Two cable clips sit on top of a swinging arm link, and their M4 screws pass through the link and need threads beneath it. Design the piece under the link that provides them. From the link's motor axis the screws stand 76 and 93 mm along and 5 mm off the middle line, and they reach 5 mm below the link's flat, 26 mm wide underside. At the far end of the swing a neighbouring boss comes to 14.4 mm from the middle line. Another link passes 15.5 mm below the underside, and its root sweeps a 20 mm radius about the pivot at 150 mm. The only load is the pull of a 4.5 mm cable. Make 20 a year.

The load is small, so this is a light PLA print, laid on its underside with the insert holes upward.

The moving neighbours fix its outside. It is 26 mm wide, which leaves 1.4 mm to the boss, and 14.5 mm deep, which leaves 1 mm to the link below. It ends at 128 mm, 22 mm from the pivot, and so clears the 20 mm sweep by 2 mm. The other end is at 70 mm, just far enough to put 6 mm of plastic round the first screw's axis.

Each screw has a 12 mm boss with an M4 insert in a hole 8 mm deep, more than the 5 mm that the screw reaches. Beside the bosses, three triangular openings run through the full depth and leave 3 mm walls and diagonals. The second boss fills part of the middle one and cuts off a slit in its corner, 0.35 mm wide and 1.6 mm long, which does no harm and may close in the print. They save plastic and printing time.

CAD program (FreeCAD, mm):

```python
"""Keel. x and y are measured from the link's motor axis, y along the link; the link's underside is at z = -49.5."""

import FreeCAD as App
import Part
from FreeCAD import Vector

INSERT_LENGTH = {2.5: 4, 3: 4, 4: 6}
LINK_UNDER = -49.5
LINK_DEEP = -64
LINK_W = 26
LINK_KEEL = (70, 128)
KEEL_SCREWS = [(5, 76), (5, 93)]


def pocket(a, b, c, height, rib=3):
    """A triangle of a truss: it stands half a rib inside its corners' lines."""
    sides = [b.distanceToPoint(c), c.distanceToPoint(a), a.distanceToPoint(b)]
    centre = (a * sides[0] + b * sides[1] + c * sides[2]) * (1 / sum(sides))
    turning = (b - a).cross(c - a).z
    keep = 1 - rib / 2 * sum(sides) / abs(turning)
    corners = [centre + (p - centre) * keep for p in ((a, b, c) if turning > 0 else (c, b, a))]
    prism = Part.Face(Part.makePolygon(corners + corners[:1])).extrude(Vector(0, 0, height))
    return prism.makeFillet(1, [e for e in prism.Edges if e.BoundBox.ZLength > height / 2])


def truss(start, end, width, cells, z, height, rib=3):
    """A row of triangular pockets between start and end, measured along y."""
    nodes = [Vector(-width / 2 * (-1) ** k, start + (end - start) * k / (cells + 1), z)
             for k in range(cells + 2)]
    return [pocket(*nodes[k:k + 3], height, rib) for k in range(cells)]


def block(xs, ys, zs):
    return Part.makeBox(xs[1] - xs[0], ys[1] - ys[0], zs[1] - zs[0], Vector(xs[0], ys[0], zs[0]))


def boss(points, z, d, height):
    return [Part.makeCylinder(d / 2, height, Vector(x, y, z)) for x, y in points]


def insert_holes(points, z, d, beyond=2):
    depth = INSERT_LENGTH[d] + beyond
    return boss(points, z - depth, d + 1, depth)


def make_keel():
    height = LINK_UNDER - LINK_DEEP
    keel = block((-LINK_W / 2, LINK_W / 2), LINK_KEEL, (LINK_DEEP, LINK_UNDER))
    # The pockets leave the screw bosses standing
    bosses = boss(KEEL_SCREWS, LINK_DEEP, 12, height)
    for hollow in truss(LINK_KEEL[0] + 1, LINK_KEEL[1] - 1, LINK_W - 3, 3, LINK_DEEP, height):
        for post in bosses:
            hollow = hollow.cut(post)
        keel = keel.cut(hollow)
    for hole in insert_holes(KEEL_SCREWS, LINK_UNDER, 4):
        keel = keel.cut(hole)
    return keel.removeSplitter()


result = make_keel()
Part.show(result)
```
